On a classroom robot car, a servo horn turns this part, which holds an ultrasonic sensor upright and forms the car's coloured face; 5,000 a year. Taking the turning axis and the horn's flat top as datum, the horn has 1.4 mm holes 5.3, 8.5, 11.7 and 14.9 mm to each side and a centre screw sunk just below its top, while the sensor's 45 x 20 mm board has its front 8 mm ahead of the axis and its centre 46.2 mm up. The board has four holes for M1.6 on 41 x 16.5 mm, two cans 16 mm across at 26 mm centres, a crystal 11 x 4.6 mm centred 7.3 mm above the middle and solder joints 9.5 mm wide centred 7.8 mm below it, all facing forward; a shelf edge may push straight back with 10 N at the cans' height.

A coloured face at 5,000 a year suits laser-cut acrylic, 2.5 mm thick, bent hot along one line. The inside radius is also 2.5 mm, which hot-bent acrylic needs.

The upright plate lies against the sensor board's front. The cans pass through 16.8 mm holes, and two slots clear the crystal and the solder joints. The crystal's slot, 12 x 5 mm, has fully round ends: they leave a web of 1.1 mm to each can hole and still clear the crystal, whose own ends are round. Corners of 1.6 mm radius would leave only 0.7 mm, which can crack in cutting or handling.

The foot is 23.2 mm wide and screwed at 8.5 mm to each side, the outermost horn holes that it can cover. It stays whole between them, since the horn's screw is sunk. A 10 N push bends it there: 10 × 45/19.6 = 23 MPa nominal, against about 70 for acrylic.

Three slots decorate the stem. They narrow from 16 to 11.2 mm downward as the bending moment grows, which keeps the stem at about 22 MPa or less. The plate widens to 49 mm around the sensor. A 3.2 mm hole passes through the bend.

The part in FreeCAD (millimetres):

```python
"""Face bracket."""

import math

import FreeCAD as App
import Part
from FreeCAD import Vector

FOOT_SCREW_X = 8.5
FACE_T, FACE_AHEAD, EYE_Z = 2.5, 10.5, 46.2
BEND_R = FACE_T  # hot-bent acrylic needs one thickness inside
STEM_W, FOOT_L, FOOT_CORNER = 23.2, 21, 3.5
FACE_OUTLINE = [(STEM_W / 2, -18.3), (24.5, -12.2), (24.5, 7.7), (19, 13.2), (6, 13.2), (4, 11.2)]
GRILLE, GRILLE_H, GRILLE_LEAN = [(16, -16.9), (13.6, -21.7), (11.2, -26.5)], 2.4, 0.6  # width and height of each slot's upper edge
EYE_D, CRYSTAL_SLOT, JOINT_SLOT, SONAR_HOLE_D = 16.8, (12, 5), (12, 3.3), 2
FOOT_HOLE_D, BEND_HOLE_D, BEND_HOLE_ANGLE = 2.2, 3.2, 36
SONAR_HOLES = (41, 16.5)
EYE_SPAN = 26
CRYSTAL_Y = 7.3
SONAR_PINS_Y = -7.8


def prism(points, direction):
    """A closed polygon, extruded."""
    return Part.Face(Part.makePolygon(points + [points[0]])).extrude(direction)


def face_point(x, z):
    """A point on the front of the face, with z from the eyes' height."""
    return Vector(x, -FACE_AHEAD, EYE_Z + z)


def face_hole(x, z, diameter):
    """A round hole's cutter through the face."""
    return Part.makeCylinder(diameter / 2, FACE_T, face_point(x, z), Vector(0, 1, 0))


def face_slot(length, width, z):
    """A round-ended slot's cutter through the face."""
    r = width / 2
    a = length / 2 - r
    edges = [
        Part.LineSegment(face_point(-a, z + r), face_point(a, z + r)),
        Part.Arc(face_point(a, z + r), face_point(a + r, z), face_point(a, z - r)),
        Part.LineSegment(face_point(a, z - r), face_point(-a, z - r)),
        Part.Arc(face_point(-a, z - r), face_point(-a - r, z), face_point(-a, z + r)),
    ]
    return Part.Face(Part.Wire([e.toShape() for e in edges])).extrude(Vector(0, FACE_T, 0))


def face_plate():
    """The upright part, from the top of the bend."""
    right = [(STEM_W / 2, BEND_R + FACE_T - EYE_Z)] + FACE_OUTLINE
    outline = right + [(-x, z) for x, z in reversed(right)]
    plate = prism([face_point(x, z) for x, z in outline], Vector(0, FACE_T, 0))
    cutters = [face_hole(side * EYE_SPAN / 2, 0, EYE_D) for side in (-1, 1)]
    for i in (-1, 1):
        for j in (-1, 1):
            cutters.append(face_hole(i * SONAR_HOLES[0] / 2, j * SONAR_HOLES[1] / 2, SONAR_HOLE_D))
    cutters.append(face_slot(*CRYSTAL_SLOT, CRYSTAL_Y))  # round ends leave 1.1 mm to each can hole
    cutters.append(face_slot(*JOINT_SLOT, SONAR_PINS_Y))
    for width, top in GRILLE:
        corners = [(-width / 2, top), (GRILLE_LEAN - width / 2, top - GRILLE_H), (width / 2 - GRILLE_LEAN, top - GRILLE_H), (width / 2, top)]
        cutters.append(prism([face_point(x, z) for x, z in corners], Vector(0, FACE_T, 0)))
    for cutter in cutters:
        plate = plate.cut(cutter)
    return plate


def face_foot():
    """The level part, from the end of the bend. It is whole between its two screws, where a knock on the eyes bends it most."""
    rear = FOOT_L - FACE_AHEAD
    right = [(STEM_W / 2, BEND_R + FACE_T - FACE_AHEAD), (STEM_W / 2, rear - FOOT_CORNER), (STEM_W / 2 - FOOT_CORNER, rear)]
    outline = right + [(-x, y) for x, y in reversed(right)]
    foot = prism([Vector(x, y, 0) for x, y in outline], Vector(0, 0, FACE_T))
    for x in (-FOOT_SCREW_X, FOOT_SCREW_X):
        foot = foot.cut(Part.makeCylinder(FOOT_HOLE_D / 2, FACE_T, Vector(x, 0, 0)))
    return foot


def face_bend():
    """The quarter turn between the foot and the upright part."""
    start = Vector(-STEM_W / 2, outer - FACE_AHEAD, outer)
    tube = Part.makeCylinder(outer, STEM_W, start, Vector(1, 0, 0)).cut(
        Part.makeCylinder(BEND_R, STEM_W, start, Vector(1, 0, 0))
    )
    return tube.common(Part.makeBox(STEM_W, outer, outer, Vector(-STEM_W / 2, -FACE_AHEAD, 0)))


outer = BEND_R + FACE_T
bend = Vector(0, outer - FACE_AHEAD, outer)
spread = math.tan(BEND_HOLE_D / 2 / (BEND_R + FACE_T / 2))
angle = math.radians(BEND_HOLE_ANGLE)
through = Vector(0, -math.sin(angle), -math.cos(angle))
across = Vector(0, -math.cos(angle), math.sin(angle))

bracket = face_plate().multiFuse([face_bend(), face_foot()]).removeSplitter()

# the hole through the bend widens toward the bend's outside
half_width = Vector(BEND_HOLE_D / 2, 0, 0)
r = BEND_R / 2
center = bend + through * r
inside = Part.Ellipse(center + half_width, center + across * (r * spread), center)
r = outer + 0.5
center = bend + through * r
outside = Part.Ellipse(center + across * (r * spread), center - half_width, center)  # its long axis runs around the bend
hole = Part.makeLoft([Part.Wire([inside.toShape()]), Part.Wire([outside.toShape()])], True, False)

result = bracket.cut(hole)
Part.show(result)
```
